Where the motor leads enter a drone's arm, they would chafe on the sawn end of the tube. We need a piece there that holds them still.

The tube is aluminium, 38 mm outside and 35.6 mm inside. Two sleeved lead bundles, each about 6 mm across, pass side by side, 9 mm below the tube's axis and 9 mm to either side of it. The leads are already drawn through and have plugs on when this piece goes on, so it can't be threaded over their ends.

The tube is also the cooling duct for two motor controllers, so block as little of it as you can. The rotors shake the arm at 58 to 157 Hz. It is damp inside, from -10 to about 60 °C. It must go in and come out by hand. Each drone has four, so 10,000 a year.

Rubber grips both tube and leads by its own spring and needs no fasteners. EPDM stands damp and warmth. The piece is pressed in a shut mould that parts at the flange.

It is a thin ring, 7 mm long. The part inside the tube is 36.2 mm across in a 35.6 mm bore, so it holds by 0.6 mm of squeeze, and its leading edge is rounded for pushing in. A 2 mm flange covers the sawn edge and stops it at the right depth.

Two eyes of 6 mm hold the bundles. Each has a 1.3 mm slit toward the middle, so that it opens and clips over a lead from the side. The walls round the eyes are 1.5 mm and grow out of the ring, with no web across the tube. That leaves more than 600 mm² of the bore open for air.

A closed ring couldn't go round leads that have their plugs on. So after moulding, a knife cuts through the ring's whole 7 mm length, flange included, at the bottom between the eyes. The ring then bends open to let the leads in, and as a knife takes no rubber away, the cut closes in the tube and the squeeze stays. The program draws the cut 0.1 mm wide, only so that it shows.

CAD program (build123d, mm):

```python
"""Root bush. The tube's sawn end lies at z = 0, z runs into the tube along its axis, and x points up."""

import math
from build123d import *

CUT = Mode.SUBTRACT
BOTH = (1, -1)
GRIP = 0.6  # on the diameter of rubber that holds by its own spring
INNER_D = 38
INNER_WALL = 1.2
BUSH_FLANGE, BUSH_LEN, BUSH_WALL, BUSH_EYE = 2, 7, 2, 6  # grips on the arm leads
ROOT_EYE = 9
KNIFE_CUT = 0.1  # drawn this wide to show; the knife takes no rubber away


def outline(points, plane=Plane.XZ):
    """A closed outline on a plane; a third number rounds that corner."""
    clockwise = sum(a[0] * b[1] - a[1] * b[0] for a, b in zip(points, points[1:] + points[:1])) < 0
    with BuildSketch(plane) as sketch:
        Polygon(*[p[:2] for p in (points[::-1] if clockwise else points)], align=None)
        for u, v, radius in (p for p in points if len(p) == 3):
            fillet(sketch.vertices().sort_by_distance((u, v, 0))[0], radius)
    return sketch.sketch


diameter = INNER_D
wall = INNER_WALL
eyes = [(-ROOT_EYE, side * ROOT_EYE) for side in BOTH]

r = diameter / 2 - wall
with BuildPart() as bush:
    revolve(outline([(r - BUSH_WALL, -BUSH_FLANGE), (diameter / 2 - 0.1, -BUSH_FLANGE), (diameter / 2 - 0.1, 0), (r + GRIP / 2, 0),
                     (r + GRIP / 2, BUSH_LEN - BUSH_FLANGE, 0.8), (r - BUSH_WALL, BUSH_LEN - BUSH_FLANGE)]), Axis.Z)
    with BuildSketch(Plane.XY.offset(-BUSH_FLANGE)):
        with Locations(*eyes):
            Circle(BUSH_EYE / 2 + 1.5)
    extrude(amount=BUSH_LEN)
    with BuildSketch(Plane.XY.offset(-BUSH_FLANGE)):
        with Locations(*[Pos(x, y) * Rot(Z=math.degrees(math.atan2(y, x))) for x, y in eyes]):
            Circle(BUSH_EYE / 2)
            Rectangle(BUSH_EYE, 1.3, align=(Align.MAX, Align.CENTER))
        Rectangle(diameter / 2, KNIFE_CUT, align=(Align.MAX, Align.CENTER))  # opens ring and flange at the bottom, for leads with plugs on
    extrude(amount=BUSH_LEN, mode=CUT)

result = bush.part
```
